- Main member of a wheelchair's left side frame, 300 a year, wiped wet.
- Datum: rear axle; a runs along the member, h square to it from its centre line. It spans a 52 to 693.
- Inner face, drive plate: M8 at a 98, 128, 158; 10 mm dowels at 83, 173; all h −7.
- Inner face, leg: M8 at (603, −17), (630, −7), (657, 3); 10 mm dowels at (595, 3), (665, −17).
- Inside the front, from a 580: post plates, 24 thick, 54 high. Inside the rear: a plate 12 thick, 54.6 high.
- Actuator pin at (550, 0): 12 mm at the inner face, 18 mm from outside.
- Mudguard outside: 4.2 tapping screws at a 166, 194, 222, h 15.
- Lamp on top: 3.5 tapping screws at a 316, 388; lead at 352.
- 13 mm lead grommets: inner face a 215, underside a 455.
- Bending 180 Nm at a 550, trebled by bumps.
- Actuator cover 32 mm outboard of the inner face.

The plates that slide inside ask for a hollow member, and the actuator's cover limits it to 32 mm wide. A 60 × 30 mm box with 2.5 mm walls leaves 25 × 55 mm inside, enough for the 24 × 54 mm post stack.

Its section modulus is about 6,450 mm³, so 180 Nm gives 28 MPa and a bump 84 MPa. That is well within 6063-T6, which is sold as box section. I saw it to 641 mm and drill it in a jig; nothing is welded. The dowel holes are drilled under size and reamed with each joint screwed up, through the beam and its plates together; the beam's are then opened to a sliding 10 mm. Those parts stay together as a set.

Every hole goes through one wall only. The M8 screws get 9 mm clearance holes because the 10 mm dowels locate the joints. At the actuator's foot the outer hole is 18 mm and the inner one 12 mm, so the pin's thick barrel can pass the outer wall and bear on the inner one. Tightening the pin then can't crush the box. The lamp and mudguard screws cut their own threads in 2.9 and 3.3 mm holes. Anodising stands the wiping.

The part in CadQuery (millimetres):

```python
"""Left beam."""

import cadquery as cq

CLEAR = {2: 2.4, 3: 3.4, 4: 4.5, 5: 5.5, 6: 6.6, 8: 9.0}
PIN_D = 12
FOOT_BARREL = 18
BEAM_H, BEAM_W, BEAM_WALL = 60, 30, 2.5
BEAM_START = 52
BEAM_END = 693
INSERT_OFF = -7
FRAME_DOWEL = 10
MOUNT_SCREWS = ((-30, 0), (0, 0), (30, 0))
MOUNT_DOWELS = ((-45, 0), (45, 0))
LEG_SCREWS, LEG_DOWELS = ((-27, -10), (0, 0), (27, 10)), ((-35, 10), (35, -10))
REAR_JOINT, FRONT_JOINT, FOOT_ALONG = 128, 630, 550
GUARD_SCREWS = ((166, 15), (194, 15), (222, 15))
LAMP_ALONG = 352
LAMP_SCREWS = (-36, 36)
LAMP_HOLE = 12.5
GROMMET_HOLE = 13
SIDE_GROMMET, UNDER_GROMMET = 215, 455
HOLE_DEPTH = BEAM_WALL + 1


def joint_spots(joint, spots):
    return [(joint + s, INSERT_OFF + n) for s, n in spots]


def make_left_beam():
    inner = cq.Workplane("XZ", origin=(0, -BEAM_W / 2, 0))
    outer = cq.Workplane("XZ", origin=(0, BEAM_W / 2, 0))
    top = cq.Workplane("XY", origin=(0, 0, BEAM_H / 2))
    under = cq.Workplane("XY", origin=(0, 0, -BEAM_H / 2))

    screws = joint_spots(REAR_JOINT, MOUNT_SCREWS) + joint_spots(FRONT_JOINT, LEG_SCREWS)
    dowels = joint_spots(REAR_JOINT, MOUNT_DOWELS) + joint_spots(FRONT_JOINT, LEG_DOWELS)

    return (
        cq.Workplane("YZ", origin=(BEAM_START, 0, 0))
        .rect(BEAM_W, BEAM_H)
        .extrude(BEAM_END - BEAM_START)
        .edges("|X")
        .fillet(BEAM_WALL)
        .faces(">X")
        .workplane()
        .rect(BEAM_W - 2 * BEAM_WALL, BEAM_H - 2 * BEAM_WALL)
        .cutThruAll()
        # inner wall
        .copyWorkplane(inner)
        .pushPoints(screws)
        .circle(CLEAR[8] / 2)
        .cutBlind(-HOLE_DEPTH)
        .copyWorkplane(inner)
        .pushPoints(dowels)
        .circle(FRAME_DOWEL / 2)
        .cutBlind(-HOLE_DEPTH)
        .copyWorkplane(inner)
        .pushPoints([(SIDE_GROMMET, 0)])
        .circle(GROMMET_HOLE / 2)
        .cutBlind(-HOLE_DEPTH)
        .copyWorkplane(inner)
        .pushPoints([(FOOT_ALONG, 0)])
        .circle(PIN_D / 2)
        .cutBlind(-HOLE_DEPTH)
        # outer wall
        .copyWorkplane(outer)
        .pushPoints(GUARD_SCREWS)
        .circle(3.3 / 2)
        .cutBlind(HOLE_DEPTH)
        .copyWorkplane(outer)
        .pushPoints([(FOOT_ALONG, 0)])
        .circle(FOOT_BARREL / 2)
        .cutBlind(HOLE_DEPTH)
        # top wall
        .copyWorkplane(top)
        .pushPoints([(LAMP_ALONG + s, 0) for s in LAMP_SCREWS])
        .circle(2.9 / 2)
        .cutBlind(-HOLE_DEPTH)
        .copyWorkplane(top)
        .pushPoints([(LAMP_ALONG, 0)])
        .circle(LAMP_HOLE / 2)
        .cutBlind(-HOLE_DEPTH)
        # bottom wall
        .copyWorkplane(under)
        .pushPoints([(UNDER_GROMMET, 0)])
        .circle(GROMMET_HOLE / 2)
        .cutBlind(HOLE_DEPTH)
    )


result = make_left_beam()
```
